A small servo lies on its side in a pocket in a wing's foam core and has to be removable from below. Take the middle of its arm as datum, with the case running inboard. The case is 23 x 8 mm, has its middle 5.5 mm ahead of the arm's axis and reaches 22 mm inboard; its flat lugs, 1.6 mm thick, are centred 13 mm inboard, with M2 screw holes 29 mm apart. The lead's plug, 7 mm wide and 3.4 mm thick, stands 4 mm out of the case's inboard end, its mid-height level with that of the lugs. The pocket's roof is 3.3 mm above the lugs, and the pocket runs from 32 mm inboard to 6 mm outboard and is 38.6 mm long, along the chord, from 26 mm ahead of the arm's axis to 12.6 mm behind it; the wing's tubular spar takes up to 2 mm of its front end. Design what ties servo to foam. At stall the servo gives 0.18 N m; at one end of its travel the arm's lever shrinks to 5.8 mm, which is 31 N in a rod that runs 2.5 mm outboard of the arm. Each aircraft has four, so the year's need is 800.

Foam can't hold a screw, so the frame spreads two screw loads over a glued area. The 31 N in the rod acts 15.5 mm from the lugs and twists the servo in its plane: 31 x 15.5 / 29 = 17 N at each screw, besides half of the direct push. The stall torque adds 0.18 / 0.029 = 6 N up or down.

I print it in ASA, solid, lying on the flat back that is glued to the pocket's roof. No tool is needed, and ASA stands a wing's heat in the sun better than PLA.

The frame is a fork, open towards the arm, so that the servo drops in from below. Its slot is 23.4 mm wide for the 23 mm case. Over the lugs it is 3.2 mm thick, which fills the room to the roof less 0.1 mm for glue and takes M2 inserts 3 mm long. Elsewhere it is 1.8 mm, which saves mass and clears the lead's plug by 0.5 mm; at 3.2 mm it would foul the plug. The plate measures 25.9 x 36 mm.

The model, in FreeCAD:

```python
"""Servo frame. Glued to the roof of a core's pocket, it takes a wing servo's two lug screws. The lugs bear on z = 0; x = 0 is the arm's middle, with the case toward -x; y runs aft from the case's middle, 5.5 mm ahead of the arm's axis."""

import FreeCAD as App
import Part
from FreeCAD import Vector

PLAY = 0.1  # gap for glue at the pocket's roof and inboard end
SMALL_INSERT_D = 3
WING_SERVO = (23, 8, 22, 13)
FLAT_LUG_PITCH = 29
FLAT_LUG_T = 1.6
CORE_CORNER = 3.2
HIGH_ROOF = 8.2
SERVO_Z = 4.1
BAY_X = (-32, 6)
BAY_Y = (-73, -38)


def window(xs, ys, zs, corner):
    box = block(xs, ys, zs)
    upright = [e for e in box.Edges if e.BoundBox.ZLength > (zs[1] - zs[0]) / 2]
    return box.makeFillet(corner, upright)


def block(xs, ys, zs):
    return Part.makeBox(xs[1] - xs[0], ys[1] - ys[0], zs[1] - zs[0], Vector(xs[0], ys[0], zs[0]))


def about(middle, length):
    return middle - length / 2, middle + length / 2


FLAT_LUGS = [(-WING_SERVO[3], side * FLAT_LUG_PITCH / 2) for side in (1, -1)]
SERVO_FRAME_T = HIGH_ROOF - PLAY - SERVO_Z - FLAT_LUG_T / 2

length, _, height, lugs = WING_SERVO
ys = about(0, BAY_Y[1] - BAY_Y[0] + 1)
frame = window((BAY_X[0] + PLAY, 7 - lugs), ys, (SERVO_FRAME_T - 1.8, SERVO_FRAME_T), CORE_CORNER)
frame = frame.fuse(block(about(-lugs, 7), ys, (0, SERVO_FRAME_T))).removeSplitter()
frame = frame.cut(block((-height - 0.5, 0), about(0, length + 0.4), (0, SERVO_FRAME_T)))
for x, y in FLAT_LUGS:
    frame = frame.cut(Part.makeCylinder(SMALL_INSERT_D / 2, SERVO_FRAME_T, Vector(x, y, 0)))

result = frame.removeSplitter()
Part.show(result)
```
